In a mains power supply the solder side of the circuit board faces an earthed aluminium case wall. Something must keep the two apart electrically if a joint is long or the board bends.

1. The board's underside is 3.38 mm from the wall. Joints stand out 1.2 mm and screw heads 1.65 mm.
2. Measured from the case's back and underside, the board covers depth 2 to 105.5 mm and height 1.8 to 123.4 mm.
3. The wall is flat from depth 3.04 mm, and from height 0.96 to 124.24 mm. Behind depth 5 mm its upper and lower edges draw in by up to 0.7 mm. The cover slides on from the front and then lies 0.2 mm outside these heights.
4. Two cover tabs lie on the wall: one at depth 91.2 to 100.2 mm, up to height 9.5 mm; one in front of depth 103.2 mm, near mid-height. The lower tab's screw, at depth 95.7 mm and height 5 mm, ends 0.9 mm from the board's underside.
5. It withstands 1.5 kV AC, does not feed a flame, and stays in place while the boards slide in past it.

Air alone would insulate, but only while the board stays straight and every joint short. A film on the wall removes that condition wherever it lies.

I use flame-retardant polycarbonate, 0.25 mm thick, with adhesive on the wall side so that the boards cannot push it along. At a cautious 15 kV/mm it holds about 3.7 kV, over twice the test. It leaves 3.38 − 0.25 − 1.65 = 1.48 mm over the screw heads.

The sheet covers depth 3.5 to 102.5 mm and height 1.8 to 123.4 mm, level with the board's upper and lower edges. It starts past the wall's bend, where it would lift, and ends 0.7 mm short of the front tab. A notch clears the lower tab by 1 mm, and by 0.6 mm at its rounded inner corner. The corners have 2 mm radii, which a steel-rule die cuts cleanly and which do not peel easily.

The board stays uncovered at the notch, which is in front of depth 90.2 mm and below height 10.5 mm, and all along its front edge beyond depth 102.5 mm. The 0.9 mm of air at the lower tab's screw is too little for mains, and a joint just past the sheet's edge would be under 2 mm from either tab. So the board's underside must carry no mains joints or copper in front of depth 87.2 mm below height 13.5 mm, nor anywhere beyond depth 99.2 mm. That keeps them 4 mm from both tabs, and farther from the screw. The board is also uncovered behind depth 3.5 mm, where its edge is only 0.5 mm from the case's earthed back wall. Mains joints and copper must stay in front of depth 5.5 mm, which keeps them 4 mm from that wall.

The sheet ends 0.84 mm inside the wall's upper and lower edges. Die cutting and placing vary by several tenths, so a sheet from height 1 to 124.2 mm, only 0.04 mm inside them, can stand out over an edge, where the cover catches it.

Placed a few tenths off, the sheet leaves a sliver of the board's upper or lower edge uncovered, and these edges are only 1.04 mm from the earthed cover. I ask the board's designer to keep mains joints and copper between heights 6 and 119.2 mm, which keeps them 4 mm from the cover and from the bare wall beside the sheet.

CAD program (build123d, mm):

```python
"""Insulating sheet."""

from build123d import *

HEIGHT = 125.2
TAB_W = 9
TAB_L = 9.5
TAB_X = -95.7
BOARD_EDGE = 1.8
SHEET_T, SHEET_FROM, SHEET_TO = 0.25, 3.5, 102.5


def span(x0, x1, y0, y1, radius=0, mode=Mode.ADD):
    """A rectangle of the open sketch, by its edges."""
    with Locations(((x0 + x1) / 2, (y0 + y1) / 2)):
        if radius:
            RectangleRounded(abs(x1 - x0), abs(y1 - y0), radius, mode=mode)
        else:
            Rectangle(abs(x1 - x0), abs(y1 - y0), mode=mode)


with BuildPart() as sheet:
    with BuildSketch() as shape:
        span(SHEET_FROM, SHEET_TO, BOARD_EDGE, HEIGHT - BOARD_EDGE)  # stays inside the wall's edges, out of the cover's way
        span(-TAB_X - TAB_W / 2 - 1, SHEET_TO, 0, TAB_L + 1, mode=Mode.SUBTRACT)  # clears the cover's lower tab
        fillet(shape.vertices(), 2)
    extrude(amount=SHEET_T)

result = sheet.part
```
